A window robot drives on two belt modules. Each needs a cover that keeps wet and dirt off the electronics and carries the outer ends of both axles. 200,000 a year.

Datum: midway between the axles, at their height, in the belt's middle plane; x along the belt, y away from the glass, z toward the robot's middle.
- Axles at x = ±25. The belt runs at a radius of 20 mm and is 15 mm wide; wheel flanges are 37 mm across and reach z = ±9.2. Round their hubs the wheels are hollow, 26 mm across at the flanges.
- Bushes 8 mm outside and 4 mm long sit from z = -6.2 to -10.2, next to the wheels' hubs.
- The module's frame closes it at z = 10.7, with 2.2 mm screws at (±42.7, 17.7) and (8, 25). The frame's lip follows the belt at a radius of 21.55 mm, and reaches 1.2 mm into the cover to centre it.
- The robot's floor is at y = -8, and at y = -6 beyond z = -10.2. It has screws at x = ±52, z = 0, and 2 mm pegs at x = ±52, z = 6.5.
- Room: x ±56.3, y up to 29.5, z down to -12.1. On the right module the water tank stands over one lug: above y = -3.7 the room there ends at x = 51.3.
- Each bush takes up to 34 N upward and 56 N along x.

Covering and bearing go together if the piece is a stiff cup, open toward the frame and at the foot, where the belt comes out. Glass-filled nylon keeps the bushes in line under load. It is moulded along the axles, with one slide for the open foot and the holes in the lugs.

The cup follows the belt: inside it has a radius of 21.7 mm at the mouth, and draft leaves about 1.5 mm round the belt. The walls are 2 mm, and the back ends at z = -12.

Each bush sits in a blind boss of 11.6 mm, closed by 1.8 mm of wall. The wheel's hub stops it on the other side, so it needs no clip and no water gets through. Both loads together make 66 N, or 2 MPa on the seat's 8 × 4 mm.

Two lugs 2 mm thick stand on the floor and take its screws and pegs. The foot is cut in two steps to match the floor, but its step lies at z = -9.8, 0.4 mm short of the floor's. This play keeps the cover from riding up on the floor's step, but alone it would leave a slit of 0.4 × 2 mm under the wall at each end, where wet could get in. So a dab of neutral silicone sealant goes into the corner of the floor's step at x = ±47.5 just before the cover is set down, and fills the slit. It is an alkoxy-curing one, as those that give off oxime can crack the floor's PC-ABS. A cover that has been taken off needs new dabs. Three bosses in the rim take the frame's screws.

The model, in FreeCAD:

```python
"""Track hood."""

import FreeCAD as App
import Part
from FreeCAD import Vector
from math import radians, tan

DRAFT, LEAST_DRAFT = 1, 0.6
SMALL_PILOT = 1.75
SMALL_CLEAR = 2.5
SMALL_BOSS = 4.4
HALF = 103.5
FLOOR_Z = 12
LEDGE_IN = 6.8
LEDGE_Z = 14
PEG_D = 2
TRACK_Y = 86.5
AXLE_Z = 20
AXLE_X = 25
OUTER_BUSH_D = 8
BUSH_L = 4
BUSH_WALL = 1.8
BUSH_Z = 6.2
HOOD_R = 21.5
HOOD_WALL = 2
HOOD_OUT = -12
FRAME_Z = 10.7
HOOD_FOOT, HOOD_END = FLOOR_Z - AXLE_Z, 55.4
HOOD_SCREWS, HOOD_LUG_X, HOOD_LUG_T, HOOD_PEG_Z = [(-42.7, 17.7), (42.7, 17.7), (8, 25)], 52, 2, 6.5


def cone(place, r0, r1, z0, z1):
    """A cone at a place, of radius r0 at z0 and r1 at z1."""
    return Part.makeCone(r0, r1, abs(z1 - z0), Vector(*place, z0), Vector(0, 0, 1 if z1 > z0 else -1))


def discs(d, places, z0, z1, draft=DRAFT):
    """Round bosses from z0 to z1; they narrow by the draft as they go."""
    inset = abs(z1 - z0) * tan(radians(draft))
    return [cone(place, d / 2, d / 2 - inset, z0, z1) for place in places]


def slab(x0, x1, y0, y1, z0, z1, draft=0):
    """A block from z0 to z1; it narrows by the draft as it goes."""
    x0, x1 = min(x0, x1), max(x0, x1)
    wires = []
    for z, i in ((z0, 0), (z1, abs(z1 - z0) * tan(radians(draft)))):
        corners = [(x0 + i, y0 + i), (x1 - i, y0 + i), (x1 - i, y1 - i), (x0 + i, y1 - i), (x0 + i, y0 + i)]
        wires.append(Part.makePolygon([Vector(x, y, z) for x, y in corners]))
    return Part.makeLoft(wires, True, True)


def pilots(places, mouth, end, d=SMALL_PILOT):
    """Drafted pilot holes with a lead-in; each has its size at the middle of the screw's grip."""
    way, slope = 1 if end > mouth else -1, tan(radians(LEAST_DRAFT))
    r = d / 2 + 3 * slope
    neck = mouth + way * 0.3
    holes = []
    for place in places:
        holes.append(cone(place, r + 0.3, r, mouth, neck))
        holes.append(cone(place, r, r - (abs(end - mouth) - 0.3) * slope, neck, end))
    return holes


def slot_outline(r, z):
    """The hood's outline: round over both wheels, and square where it stands on the chassis."""
    up = Vector(0, 0, 1)
    left, right, foot = -AXLE_X - r, AXLE_X + r, -r - 1
    return Part.Wire([
        Part.makeLine(Vector(left, foot, z), Vector(right, foot, z)),
        Part.makeLine(Vector(right, foot, z), Vector(right, 0, z)),
        Part.makeCircle(r, Vector(AXLE_X, 0, z), up, 0, 90),
        Part.makeLine(Vector(AXLE_X, r, z), Vector(-AXLE_X, r, z)),
        Part.makeCircle(r, Vector(-AXLE_X, 0, z), up, 90, 180),
        Part.makeLine(Vector(left, 0, z), Vector(left, foot, z)),
    ])


def slot_body(r, z0, z1):
    inset = abs(z1 - z0) * tan(radians(LEAST_DRAFT))
    return Part.makeLoft([slot_outline(r, z0), slot_outline(r - inset, z1)], True, True)


AXLES = [(-AXLE_X, 0), (AXLE_X, 0)]
BELOW_FLOOR = (-60, 60, -40, HOOD_FOOT)
HOOD_LEDGE = TRACK_Y - HALF + LEDGE_IN + 0.4  # the step in the hood's foot, 0.4 short of the chassis' ledge; sealant, not drawn, fills this gap under both end walls


def bush_seats(body, d, root, way):
    """Each bush lies captive between its seat's floor and the wheel's hub."""
    mouth, floor, r = way * BUSH_Z, way * (BUSH_Z + BUSH_L), d / 2 - 0.02  # the seat's crush ribs are drawn as a plain tight bore
    body = body.fuse(discs(d + 2 * BUSH_WALL, AXLES, root, mouth)).removeSplitter()
    neck = mouth + way * 0.4
    bores = []
    for x, y in AXLES:
        bores.append(cone((x, y), r + 0.3, r, mouth, neck))
        bores.append(Part.makeCylinder(r, abs(floor - neck), Vector(x, y, min(floor, neck))))
    return body.cut(bores)


def make_track_hood():
    hood = slot_body(HOOD_R + HOOD_WALL + 0.2, FRAME_Z, HOOD_OUT)
    hood = hood.fuse(discs(SMALL_BOSS + 0.4, HOOD_SCREWS, FRAME_Z, FRAME_Z - 9, LEAST_DRAFT)).removeSplitter()
    hood = hood.cut(slot_body(HOOD_R + 0.2, FRAME_Z, HOOD_OUT + HOOD_WALL))
    lugs = [
        slab(way * (AXLE_X + HOOD_R + 0.8), way * HOOD_END, HOOD_FOOT - 1, HOOD_FOOT + HOOD_LUG_T + 0.1, FRAME_Z, -3.5, LEAST_DRAFT)
        for way in (1, -1)
    ]
    hood = hood.fuse(lugs).removeSplitter()
    hood = hood.cut(slab(*BELOW_FLOOR, HOOD_OUT, FRAME_Z))
    hood = hood.cut(slab(*BELOW_FLOOR[:3], LEDGE_Z - AXLE_Z, HOOD_OUT, HOOD_LEDGE))
    for x in (-HOOD_LUG_X, HOOD_LUG_X):
        for d, z in ((SMALL_CLEAR, 0), (PEG_D + 0.15, HOOD_PEG_Z)):
            hood = hood.cut(Part.makeCylinder(d / 2, HOOD_LUG_T + 0.2, Vector(x, HOOD_FOOT, z), Vector(0, 1, 0)))
    hood = hood.cut(pilots(HOOD_SCREWS, FRAME_Z, FRAME_Z - 7.5))
    hood = bush_seats(hood, OUTER_BUSH_D, HOOD_OUT + HOOD_WALL, -1)
    return hood.removeSplitter()


result = make_track_hood()
Part.show(result)
```
